A geared toy rotor needs its shaft: up to 4.6 mN m at about 9,500 rpm, with 0.5 N of lift. All heights are from the pod's underside.

The shaft runs in two bushes with 1.5 mm bores, whose outer faces lie at z 8.4 and 14.7, and it goes in from above. Below them a plastic gear (z 5.0 to 8.35) and a collar (z 3.0 to 5.0), both with 1.36 mm bores, are pressed on and must not slip. Above, the propeller hub has a 3.32 mm socket that narrows to two flats 2.72 mm apart from z 16.5 up. It rests on the shaft's end at z 19.2 and is held by an M1.6 screw that reaches down to z 17.1. The pod's floor is at z 1. Total end float is 0.1 mm. Yearly need: 800,000, four per craft.

A 3.2 mm head on a 1.48 mm stem would waste most of a turned bar, and 800,000 a year suits heading from wire. The wire must be thicker than the stem, though: before drilling the head holds about 34 mm³, which is 20 mm or 13 diameters of 1.48 mm wire, and two blows gather only about 4.5. From 2.3 mm wire it takes 8 mm, or 3.5 diameters. The stem is extruded from the same wire in a closed die to just over 1.48 mm, which takes off under 60% of the area. Boron steel 23MnB4 forms well when soft and hardens afterwards; the journal is then ground to 1.48 mm, for 0.02 mm of clearance in the bushes.

The lower end is knurled at 1.4 mm. That is under the journal's size, so it passes the bushes, and over the 1.36 mm bores, so it bites into gear and collar. Torsion there is only 16 x 4.6/(π x 1.4³) = 8.5 MPa.

The head starts at z 14.75, just above the upper bush. Two flats 2.6 mm apart drive the hub, so the screw carries lift and not torque. The thread is 2.7 mm deep for 2.1 mm of screw. The drilled hole ends inside the head, and a 0.2 mm fillet eases the step to the stem.

CAD program (CadQuery, mm):

```python
"""Rotor shaft. Cold-headed and hardened, with a fillet under the head. The knurled end is smaller than the journal, so that it passes the bushes."""

import cadquery as cq

WHEEL_HUB_Z = (5.0, 8.35)
JOURNAL_D, KNURL_D, SHAFT_END_Z, NECK = 1.48, 1.4, 2.6, 0.2
HEAD_D = 3.2
HEAD_FLATS = 2.6
HEAD_Z = (14.75, 16.4, 19.2)
TAP_DEPTH, TAP_DRILL_DEPTH, TAP_DRILL = 2.7, 3.3, 1.25
CENTRE_SCREW = (1.6, 5, 3.0)

(under, flats, top), step = HEAD_Z, WHEEL_HUB_Z[1]

shaft = (
    cq.Workplane("XZ")
    .moveTo(0, SHAFT_END_Z)
    .lineTo(KNURL_D / 2 - 0.2, SHAFT_END_Z)
    .lineTo(KNURL_D / 2, SHAFT_END_Z + 0.3)
    .lineTo(KNURL_D / 2, step - 0.1)
    .lineTo(JOURNAL_D / 2, step)
    .lineTo(JOURNAL_D / 2, under - NECK)
    .tangentArcPoint((JOURNAL_D / 2 + NECK, under), relative=False)
    .lineTo(HEAD_D / 2, under)
    .lineTo(HEAD_D / 2, top - 0.2)
    .lineTo(HEAD_D / 2 - 0.2, top)
    .lineTo(0, top)
    .close()
    .revolve(360, (0, 0, 0), (0, 1, 0))
)

head_flats = (
    cq.Workplane("XY", origin=(0, 0, flats))
    .pushPoints([(-HEAD_FLATS / 2 - 1, 0), (HEAD_FLATS / 2 + 1, 0)])
    .rect(2, 6)
    .extrude(top - flats)
)

tapped_hole = (
    cq.Workplane("XZ")
    .polyline([
        (0, top),
        (CENTRE_SCREW[0] / 2, top),
        (CENTRE_SCREW[0] / 2, top - TAP_DEPTH),
        (TAP_DRILL / 2, top - TAP_DEPTH),
        (TAP_DRILL / 2, top - TAP_DRILL_DEPTH),
        (0, top - TAP_DRILL_DEPTH - 0.38),
    ])
    .close()
    .revolve(360, (0, 0, 0), (0, 1, 0))
)

result = shaft.cut(head_flats).cut(tapped_hole)
```
